This spring opens one contact of a guitar switch and also holds the lever in place. Datum: the clamped pack's centre and mid-plane. Spacers 10.2 mm wide and 17.8 mm high clamp it, its inner face 3.6 mm from the mid-plane; two 4.4 mm sleeves, 4.6 mm above and below the centre, must fix its height. A contact rivet, 1 mm high on a 1.2 mm shank, meets its partner 21 mm along, 2.1 mm from the mid-plane. The lever pivots 26.8 mm along and 14.5 mm up. Its foot, 6 mm across with a flat sole 4.8 mm up, swings 20° each way, pushes the spring about 1.75 mm outward, and must then be caught and driven on. Nothing may rise above 8.8 mm. A pickup wire is soldered at the far end. The lever should feel about 7 N at most. Life is 20,000 operations, at 200,000 pieces a year.

Carrying signal and flexing 1.75 mm for years calls for phosphor bronze in spring temper, stamped and nickel plated. At 0.61 mm thick and 6.6 mm wide, with 21.7 mm from clamp to lever, it gives 4.0 N/mm, so 7 N at most.

Plain bending is 374 MPa at the clamp, so a notch there would be costly. The blade widens into its root through R2.2 fillets that start 1.8 mm inside the spacer's edge.

A 7 mm tab rises beside the foot and ends in a lip flared 65° outward. The foot rides up its bend and over the crest; the lip then pushes from below. It tops out at 6.8 mm, clear of the limit.

The blade leans 2° inward to bring the contact to its partner. The 4.3 mm holes are tight on the sleeves, so the lip's height needs no jig. The solder lug bends 27° outward, which gives the iron room.

The model, in OpenSCAD:

```openscad
// Front outer leaf. From the pack's centre, x runs towards the lever and y up; z points outward from the leaf's inner face, 3.6 mm from the pack's mid-plane.

$fn = 96;

SCREW_SPAN = 9.2;
TIGHT_HOLE = 4.3;
SCREWS = [[0, SCREW_SPAN / 2], [0, -SCREW_SPAN / 2]];
OUTER_T = 0.61;
LEAF_BEND_R = 2;
CORNER_R = 0.3;
// the clamped part
ROOT_W = 10;
ROOT_H = 16.2;
ROOT_R = 1;
NECK = 0.6;
PLAIN_SHOULDER = [ROOT_W / 2, CORNER_R]; // where a neck leaves the root, and the radius there
OUTER_SHOULDER = [3.3, 2.2]; // an outer blade widens into its root between the spacers, with no notch where it bends most
BLADE_W = 6.6;
OUTER_L = 24.7;
OUTER_SET = 2;
CONTACT_X = 15.3;
TAB_W = 7;
TAB_Y = 4.5;
LIP_ANGLE = 65;
LIP_R = 1.25;
LIP_L = 1.5;
LUG_W = 4;
LUG_EYE = 2.1;
OUTER_LUG_L = 6.8;
OUTER_LUG_ANGLE = 27;
CONTACT_HOLE = 1.3;
BEND_X = ROOT_W / 2 + NECK;
eps = 0.01;

function bend_height(t, angle, radius) = angle > 0 ? t + radius : -radius;

// Where a sheet goes on after a bend: x runs onward and z through the sheet. A positive angle folds up.
module beyond(t, angle, radius = LEAF_BEND_R) {
    z = bend_height(t, angle, radius);
    translate([0, 0, z])
        rotate([0, -angle, 0])
            translate([0, 0, -z])
                children();
}

// A bend at the origin, and the flat sheet beyond it.
module flange(width, t, angle, radius = LEAF_BEND_R) {
    translate([0, 0, bend_height(t, angle, radius)])
        rotate([90, 0, 0])
            rotate(angle > 0 ? -90 : 90)
                rotate_extrude(angle = angle)
                    translate([radius, -width / 2])
                        square([t, width]);
    beyond(t, angle, radius) children();
}

// The sliver between a corner at p and its fillet, which lies towards +x and +y before the turn.
module corner(p, turn, r) {
    translate(p)
        rotate(turn)
            difference() {
                translate([-eps, -eps]) square(r + eps);
                translate([r, r]) circle(r);
            }
}

// Root, with a neck for the blade on the right and one for the solder lug on the left
right = OUTER_SHOULDER[0];
right_r = OUTER_SHOULDER[1];
left = -PLAIN_SHOULDER[0];
left_r = PLAIN_SHOULDER[1];
lug_low = SCREW_SPAN / 2 - LUG_W / 2;
lug_high = SCREW_SPAN / 2 + LUG_W / 2;

module root() {
    linear_extrude(OUTER_T)
        difference() {
            union() {
                polygon([
                    [right, -ROOT_H / 2],
                    [right, -BLADE_W / 2],
                    [BEND_X + eps, -BLADE_W / 2],
                    [BEND_X + eps, BLADE_W / 2],
                    [right, BLADE_W / 2],
                    [right, ROOT_H / 2],
                    [left, ROOT_H / 2],
                    [left, lug_high],
                    [-BEND_X - eps, lug_high],
                    [-BEND_X - eps, lug_low],
                    [left, lug_low],
                    [left, -ROOT_H / 2],
                ]);
                corner([right, BLADE_W / 2], 0, right_r);
                corner([right, -BLADE_W / 2], -90, right_r);
                corner([left, lug_high], 90, left_r);
                corner([left, lug_low], 180, left_r);
            }
            corner([left, -ROOT_H / 2], 0, ROOT_R);
            corner([right, -ROOT_H / 2], 90, ROOT_R);
            corner([right, ROOT_H / 2], 180, ROOT_R);
            corner([left, ROOT_H / 2], -90, ROOT_R);
            for (p = SCREWS)
                translate(p) circle(d = TIGHT_HOLE);
        }
}

tab = OUTER_L - TAB_W;

module blade() {
    linear_extrude(OUTER_T)
        difference() {
            union() {
                polygon([
                    [-eps, -BLADE_W / 2],
                    [OUTER_L, -BLADE_W / 2],
                    [OUTER_L, TAB_Y + eps],
                    [tab, TAB_Y + eps],
                    [tab, BLADE_W / 2],
                    [-eps, BLADE_W / 2],
                ]);
                corner([tab, BLADE_W / 2], 90, CORNER_R);
            }
            corner([OUTER_L, -BLADE_W / 2], 90, CORNER_R);
            translate([CONTACT_X, 0]) circle(d = CONTACT_HOLE);
        }
}

eye_x = OUTER_LUG_L - LUG_W / 2;

module lug() {
    linear_extrude(OUTER_T)
        difference() {
            union() {
                translate([-eps, -LUG_W / 2]) square([eye_x + eps, LUG_W]);
                translate([eye_x, 0]) circle(d = LUG_W);
            }
            translate([eye_x, 0]) circle(d = LUG_EYE);
        }
}

module lip() {
    linear_extrude(OUTER_T)
        difference() {
            translate([-eps, -TAB_W / 2]) square([LIP_L + eps, TAB_W]);
            corner([LIP_L, -TAB_W / 2], 90, CORNER_R);
            corner([LIP_L, TAB_W / 2], 180, CORNER_R);
        }
}

union() {
    root();

    translate([BEND_X, 0, 0])
        flange(BLADE_W, OUTER_T, -OUTER_SET) {
            blade();
            translate([tab + TAB_W / 2, TAB_Y, 0])
                rotate(90)
                    flange(TAB_W, OUTER_T, LIP_ANGLE, LIP_R) lip();
        }

    translate([-BEND_X, SCREW_SPAN / 2, 0])
        rotate(180)
            flange(LUG_W, OUTER_T, OUTER_LUG_ANGLE) lug();
}
```
